The front cap closes a small stepper motor at its output end and carries it on a machine bracket. Sizes run back from the mounting face.

- Bracket: NEMA 17, 42 mm square, 22 mm hole for a 2 mm pilot, four M3 screws on a 31 mm square, reaching 4 mm in.
- Four M3 ties come from behind in the same places, up to 4.5 mm from the mounting face.
- Stator: 42 mm square, 26.16 mm bore, seated at 7.5 mm. The rotor runs in this bore with 0.08 mm of air.
- Bearing: 16 mm outside, from 2.5 to 7.5 mm, its outer ring bonded into the cap with retaining compound; its inner ring, 10.6 mm outside, turns with an 8 mm shaft.
- End windings: from 13.9 mm radius to an octagon 37 mm across flats, forward to 3.3 mm.
- Bearing loads: 34 N sideways, 20 N forward.
- About 100 °C, dry. 10,000 a year.

The air gap rules this piece. A 26.14 mm spigot, 0.8 mm high, centres the cap in the stator bore, and the 16.02 mm bearing seat is turned true to it. Together the two fits allow 0.02 mm off centre, a quarter of the gap.

I die-cast it in A380, which is non-magnetic and pays at 10,000 a year, and turn only the bores, the spigot, the pilot and the faces. The octagonal winding pocket stays as cast, with 3° of draft and a 2 mm floor.

In the bearing's shoulder a 13 mm relief, 0.5 mm deep, keeps the turning inner ring off the metal, and a 9 mm hole clears the shaft by 0.5 mm all round. The pilot is 21.98 mm. The four M3 threads run right through, so bracket screws use them from the front and ties from behind, where 3 mm of thread is left for each tie.

CAD program (CadQuery, mm):

```python
"""Front cap."""

import math
import cadquery as cq

FRAME = 42  # NEMA 17
CORNER = 4
BOLT_SQUARE = 31
PILOT_D, PILOT_H = 22, 2  # NEMA 17
PILOT_PLAY = 0.02
EDGE = 0.3  # lead-in chamfers
SHEET = 0.5
STATOR_SHEETS = 54
POLES = 8
ROTOR_D = 26
AIR_GAP = 0.08
CORE_SHEETS = 22
MAGNET_T = 2
SEAT_PLAY = 0.02
COLLAR_L = 1.5
BEARING_D = 16
BEARING_W = 5
CAP_L = 7.5
DRAFT_OUT, DRAFT_IN = 1.5, 3  # die castings
STOCK = 0.4  # on cast faces that are turned
FRONT_FLOOR = 2
POCKET_AT = 19.1
POCKET_R = 1.5
ROOT_R = 0.8
SPIGOT_H, SPIGOT_PLAY = 0.8, 0.02
FRONT_BORE = 9
RELIEF_D = 13
RELIEF_DEEP = 0.5
TIE_D = 3
BORE_D = ROTOR_D + 2 * AIR_GAP
SPIGOT_D = BORE_D - SPIGOT_PLAY
SEAT_D = BEARING_D + SEAT_PLAY
POLE_PITCH = 360 / POLES
STACK = STATOR_SHEETS * SHEET
CORE_L = CORE_SHEETS * SHEET
ROTOR_L = 2 * CORE_L + MAGNET_T
ROTOR_Z = CAP_L + (STACK - ROTOR_L) / 2
FRONT_BEARING_Z = ROTOR_Z - COLLAR_L - BEARING_W


def slope(degrees):
    return math.tan(math.radians(degrees))


def square(size, corner):
    """The frame's outline: a square with cut corners."""
    return cq.Sketch().rect(size, size).vertices().chamfer(corner)


def lathed(points):
    """A body of revolution about z from (radius, z) points."""
    return cq.Workplane("XZ").polyline(points).close().revolve(360, (0, 0, 0), (0, 1, 0))


def cap_pocket(floor):
    """The octagonal room for the end windings, round the bearing boss."""
    corner_r = POCKET_AT / math.cos(math.radians(POLE_PITCH / 2))
    mouth = cq.Sketch().regularPolygon(corner_r, POLES, POLE_PITCH / 2).vertices().fillet(POCKET_R)
    deep = CAP_L + STOCK - floor
    boss_r = SPIGOT_D / 2 + STOCK - EDGE / 2
    boss = (
        cq.Workplane("XY", origin=(0, 0, floor))
        .circle(boss_r + deep * slope(DRAFT_IN))
        .extrude(deep, taper=DRAFT_IN)
    )
    return (
        cq.Workplane("XY", origin=(0, 0, CAP_L + STOCK))
        .placeSketch(mouth)
        .extrude(-deep, taper=DRAFT_IN)
        .cut(boss)
        .faces("<Z")
        .edges()
        .fillet(ROOT_R)
    )


casting = (
    cq.Workplane("XY", origin=(0, 0, CAP_L + STOCK))
    .placeSketch(square(FRAME, CORNER))
    .extrude(-(CAP_L + STOCK), taper=DRAFT_OUT)
    .cut(cap_pocket(FRONT_FLOOR))
)
facing = cq.Workplane("XY", origin=(0, 0, CAP_L)).rect(2 * FRAME, 2 * FRAME).extrude(2 * STOCK)

# pilot and spigot
pilot_r, spigot_r = (PILOT_D - PILOT_PLAY) / 2, SPIGOT_D / 2
top = CAP_L + SPIGOT_H
hub = lathed([
    (0, -PILOT_H),
    (pilot_r - EDGE, -PILOT_H),
    (pilot_r, EDGE - PILOT_H),
    (pilot_r, CAP_L),
    (spigot_r, CAP_L),
    (spigot_r, top - EDGE),
    (spigot_r - EDGE, top),
    (0, top),
])

# The bearing seat with its lead-in, then the steps toward the outer face.
seat_r, relief = SEAT_D / 2, FRONT_BEARING_Z - RELIEF_DEEP
bore = lathed([
    (0, top),
    (seat_r + EDGE, top),
    (seat_r, top - EDGE),
    (seat_r, FRONT_BEARING_Z),
    (RELIEF_D / 2, FRONT_BEARING_Z),
    (RELIEF_D / 2, relief),
    (FRONT_BORE / 2, relief),
    (FRONT_BORE / 2, -PILOT_H),
    (0, -PILOT_H),
])

outer_face = cq.Workplane(cq.Plane(origin=(0, 0, 0), xDir=(1, 0, 0), normal=(0, 0, -1)))
cap = (
    casting.cut(facing)
    .union(hub)
    .cut(bore)
    .copyWorkplane(outer_face)
    .rarray(BOLT_SQUARE, BOLT_SQUARE, 2, 2)
    .cskHole(TIE_D, TIE_D + 2 * EDGE, 90)  # M3: mounting screws in front, ties behind
)

result = cap
```
